One bracket in a robot's nose holds its computer and two cameras. Datum: robot's middle, computer's front face, floor plate's top.

- Computer, 0.9 kg, behind the datum face: M4 threads at ±30 mm, heights 57 and 117.
- Cameras, 72 g each, stand on end: backs centred at ±83.5 mm, 25.5 ahead, height 88. They are turned 29° inward, tops leaning 8.5° outward, with M3 threads ±22.5 along their length.
- Floor plate: countersunk M4 screws from below at ±65, 19 ahead.
- A charging block, 90 wide and 16 high, runs forward under the bracket.
- Casters sweep a 102 mm radius about ±188, 10 behind, up to height 96.
- The front cover's inner face is 55 ahead up to height 25; a knock should land on the bracket.
- Sills give 5 g shocks. 1,000 yearly.

The cameras must keep their angle to each other, so both stand on one piece of sheet, with the computer on its back. It is laser-cut from 3 mm S235, bent and powder-coated.

The middle panel takes the computer. A wing at each end is bent 29° forward, so the bend sets the camera's direction. The lean is only in the holes: each pair is cut on a line tilted 8.5°, which saves a compound bend. The wings' ends are cut at the same tilt, 6 mm beyond the camera's axis, clear of the caster.

Two legs, 20 mm wide, stand 110 mm apart inside and straddle the charging block; the arch between them clears its top by 2 mm. Their feet are tapped M4. The toes turn up 1 mm behind the cover and back it when it is knocked.

A 5 g shock on 1.04 kg is 51 N, 84 mm above the feet. On both legs' 20 x 3 mm that gives about 71 MPa, and the bracket's own half kilogram brings it to roughly 100, against a yield of 235.

The part in CadQuery (millimetres):

```python
"""Nose bracket. Carries the computer on its back and a camera on each wing. Its legs straddle the charge block, and their toes back the front cover.
x is the robot's right, y its way forward. The origin is the robot's middle at ground level, so the brief's datum lies at y = 314, z = 29."""

import math
import cadquery as cq

SIDES = (1, -1)
CLEAR = {3: 3.4, 4: 4.5, 5: 5.5, 6: 6.6, 8: 9}  # ISO 273 clearance holes
HALF_W, HALF_L, CORNER_R = 280, 390, 48
CORNER_X, CORNER_Y = HALF_W - CORNER_R, HALF_L - CORNER_R
APRON_Z = 40
WALL = 3
LEG = 120  # straight length of a corner housing on each side
RECESS = {"side": (CORNER_Y - LEG, 16, 176, 0.14), "rear": (CORNER_X - LEG, 16, 72, 0.1), "front": (CORNER_X - LEG, 30, 50, 0.1)}
CHIN = (12, 54)  # the foot of the front recess slopes out: how far, and down to what height
PLATE = 4
SHEET = 3
FLOOR_Z = 25
FLOOR_TOP = FLOOR_Z + PLATE
REST_GAP = 1
CAMERA_AT, CAMERA_TURN, CAMERA_LEAN, CAMERA_HOLES, NOSE_Y = (83.5, 339.5, 117), 29, 8.5, (-22.5, 22.5), 317
COMPUTER_Z = 116
COMPUTER_FIX = [(x, z) for x in (-30, 30) for z in (-30, 30)]
NOSE_FOOT = (65, 333)
NOSE_LEG, NOSE_ARCH = 20, (47, 63)

toe, outer = HALF_L - RECESS["front"][1] + CHIN[0] - WALL - REST_GAP, NOSE_FOOT[0] + NOSE_LEG / 2
turn = math.radians(CAMERA_TURN)
sin, cos = math.sin(turn), math.cos(turn)
knee = CAMERA_AT[0] - (CAMERA_AT[1] - NOSE_Y) / math.tan(turn)
tip = (CAMERA_AT[0] + 14 * cos, CAMERA_AT[1] + 14 * sin)
low, high = CAMERA_AT[2] - 32, CAMERA_AT[2] + 38
back = NOSE_Y - SHEET
inside, outside = SHEET, 2 * SHEET  # bend radii
bend = knee - inside * math.tan(turn / 2)  # where the flat back ends and the bend begins

# the back and its two wings, bent from one sheet
part = (
    cq.Workplane("XY", origin=(0, 0, low))
    .moveTo(0, NOSE_Y)
    .lineTo(bend, NOSE_Y)
    .tangentArcPoint((bend + inside * sin, NOSE_Y + inside * (1 - cos)), relative=False)
    .lineTo(*tip)
    .lineTo(tip[0] + SHEET * sin, tip[1] - SHEET * cos)
    .lineTo(bend + outside * sin, back + outside * (1 - cos))
    .tangentArcPoint((bend, back), relative=False)
    .lineTo(0, back)
    .mirrorY()
    .extrude(high - low)
)

# the arch between the back and the legs
arch = (
    cq.Workplane("XZ", origin=(0, NOSE_Y, 0))
    .moveTo(0, NOSE_ARCH[0])
    .lineTo(outer, NOSE_ARCH[0])
    .lineTo(outer, NOSE_ARCH[1] - 5)
    .tangentArcPoint((outer - 5, NOSE_ARCH[1]), relative=False)
    .lineTo(40 + 3, NOSE_ARCH[1])
    .tangentArcPoint((40, NOSE_ARCH[1] + 3), relative=False)
    .lineTo(40, low)
    .lineTo(0, low)
    .mirrorY()
    .extrude(SHEET)
)
part = part.union(arch)

# the legs, with their feet and toes
for s in SIDES:
    leg = (
        cq.Workplane("YZ", origin=(s * NOSE_FOOT[0] - NOSE_LEG / 2, 0, 0))
        .moveTo(back, NOSE_ARCH[0])
        .lineTo(back, FLOOR_TOP + outside)
        .tangentArcPoint((back + outside, FLOOR_TOP), relative=False)
        .lineTo(toe - outside, FLOOR_TOP)
        .tangentArcPoint((toe, FLOOR_TOP + outside), relative=False)
        .lineTo(toe, APRON_Z + 12)
        .lineTo(toe - SHEET, APRON_Z + 12)
        .lineTo(toe - SHEET, FLOOR_TOP + SHEET + inside)
        .tangentArcPoint((toe - SHEET - inside, FLOOR_TOP + SHEET), relative=False)
        .lineTo(NOSE_Y + inside, FLOOR_TOP + SHEET)
        .tangentArcPoint((NOSE_Y, FLOOR_TOP + SHEET + inside), relative=False)
        .lineTo(NOSE_Y, NOSE_ARCH[0])
        .close()
        .extrude(NOSE_LEG)
    )
    part = part.union(leg)

# screw holes for the computer and the feet
part = part.cut(
    cq.Workplane("XZ", origin=(0, NOSE_Y, COMPUTER_Z))
    .pushPoints(COMPUTER_FIX)
    .circle(CLEAR[4] / 2)
    .extrude(SHEET)
)
part = part.cut(
    cq.Workplane("XY", origin=(0, 0, FLOOR_TOP))
    .pushPoints([(s * NOSE_FOOT[0], NOSE_FOOT[1]) for s in SIDES])
    .circle(4 / 2)
    .extrude(SHEET)
)

# camera holes and wing ends
for s in SIDES:
    place = (
        cq.Location((s * CAMERA_AT[0], CAMERA_AT[1], CAMERA_AT[2]))
        * cq.Location((0, 0, 0), (0, 0, 1), s * CAMERA_TURN)
        * cq.Location((0, 0, 0), (0, 1, 0), s * CAMERA_LEAN)
    )
    wing = cq.Plane(place * cq.Plane.named("XZ", (0, 1, 0)).location)
    part = part.cut(
        cq.Workplane(wing)
        .pushPoints([(0, z) for z in CAMERA_HOLES])
        .circle(CLEAR[3] / 2)
        .extrude(SHEET + 2)
    )
    # the wing's end leans too, clear of the caster
    part = part.cut(cq.Workplane(wing).center(s * 16, 0).rect(20, 90).extrude(SHEET + 2))

result = part
```
